A rack of cutting tools must keep its place beside a robot to a fraction of a millimetre. Two level arms of square tube, 100 x 100 mm, run from the rack to the robot's frame. Each arm's end needs a bolted joint, so that the rack can be shipped apart.

The mating pad on the frame is upright, 190 mm wide and 100 mm high, centred on the tube. It has four M10 threads, 76 mm to each side of the centre and 28 mm above and below it, and is 12 mm thick.

The robot pushes tools in with up to 0.5 kN, 750 mm above the joint; the two joints share this. Screws must be reachable with the tube in place. The piece stays on the tube for good. Indoors, with spray water. 80 a year.

A flat flange welded across the tube's end answers this: 190 x 108 mm, laser-cut from 10 mm S235. Its width follows the pad. In height it stands 4 mm beyond the tube above and below, for the weld.

The four 11 mm holes lie 26 mm from the tube's side faces. A 16 mm screw head then leaves 18 mm for the weld and the key.

The push gives 0.5 x 750 / 2 = 188 N m at each joint. Over rows 56 mm apart that is 3.4 kN a row, or 1.7 kN a screw. The screw bends the plate over 26 mm: about 50 MPa on a strip 54 mm wide. The plate is thicker than that needs, and it stays flatter when the tube is welded on. An M10 x 20 screw reaches 10 mm into the pad's 12 mm. The clearance in the holes lets the rack be aligned before tightening.

CAD program (build123d, mm):

```python
"""Tie plate."""

import math
from dataclasses import dataclass
from functools import cache
from build123d import *

CUT = Mode.SUBTRACT
CLEAR = {3: 3.4, 4: 4.5, 5: 5.5, 6: 6.6, 8: 9, 10: 11, 12: 13.5, 16: 17.5, 20: 22, 24: 26}


def corners(a, b):
    return [(a, b), (-a, b), (-a, -b), (a, -b)]


def up(z, x=0.0, y=0.0, x_dir=(1, 0, 0)):
    return Plane((x, y, z), x_dir, (0, 0, 1))


def rounded(points, r=0.0):
    """A polygon with corners of radius r, or of a point's own third number."""
    face = Face(Wire.make_polygon([(p[0], p[1], 0) for p in points]))
    for p in points:
        if radius := p[2] if len(p) > 2 else r:
            face = face.fillet_2d(radius, [min(face.vertices(), key=lambda v: math.dist((v.X, v.Y), p[:2]))])
    return face


def machine(features):
    """Cuts a piece's faces, seats and holes, one after the other."""
    for feature in features:
        add(feature.solids(), mode=CUT)


@dataclass(frozen=True)
class Plate:
    """A laser-cut plate from z = 0 up. outline: corners, or a diameter. cut: (diameter, places) of the holes cut with it."""
    outline: object
    thick: float
    cut: tuple = ()

    def face(self):
        rim = rounded(self.outline).outer_wire() if isinstance(self.outline, list) else Wire.make_circle(self.outline / 2)
        return Face(rim, [Wire.make_circle(d / 2, up(0, x, y)) for d, at in self.cut for x, y in at])


def oblong(w, h, r=0):
    return [(x, y, r) for x, y in corners(w / 2, h / 2)]


def plate(p, holes=()):
    with BuildPart() as part:
        extrude(p.face(), p.thick, (0, 0, 1))
        machine(holes)
    return part.part


RACK_TUBE = 100
TIE_BOLTS = corners(76, 28)
TIE_PLATE_T = 10
TIE_PLATE = Plate(oblong(190, RACK_TUBE + 8, 5), TIE_PLATE_T, ((CLEAR[10], TIE_BOLTS),))


@cache
def make_tie_plate():
    return plate(TIE_PLATE)


result = make_tie_plate()
```
